On a robot's slide, a sheet-metal cable box stands 31 mm above the flat top of an aluminium housing. Four M5 screws on a 44 x 26 mm pattern pass through the box's floor into the housing, and this piece bridges the gap at each. Hoses pull sideways on the box with up to 50 N, about 280 mm above the housing, and reverse with each stroke. 1,200 pieces a year, each carried along at high speed.

I want the screw to stay in tension and the box to stand as if bolted down solid, so each screw gets a stiff sleeve 31 mm long. The hose pull makes 50 x 280 = 14 N m. Across the 26 mm spacing, two screws share it at about 0.3 kN each, far below an M5 screw's preload.

The bore is 5.5 mm, the normal clearance for M5. The 16 mm outside is chosen for a broad foot: it spreads the clamping force on the thin floor, resists rocking, and still leaves 10 mm between neighbours. In 6061-T6 the piece adds little to the moving mass. It is turned from bar and parted off, so the two faces come out parallel and all four lengths agree. It is anodised.

The model, in CadQuery:

```python
"""Box spacer."""

import cadquery as cq

CLEAR = {3: 3.4, 4: 4.5, 5: 5.5, 6: 6.6, 8: 9, 12: 13.5, 16: 17.5}
GUIDE_Z = 2465
HOUSING_HALF = 64
BOX_Z = (2560, 2767)
BOX_SPACER = 16

result = (
    cq.Workplane("XY")
    .circle(BOX_SPACER / 2)
    .circle(CLEAR[5] / 2)
    .extrude(BOX_Z[0] - GUIDE_Z - HOUSING_HALF)
)
```
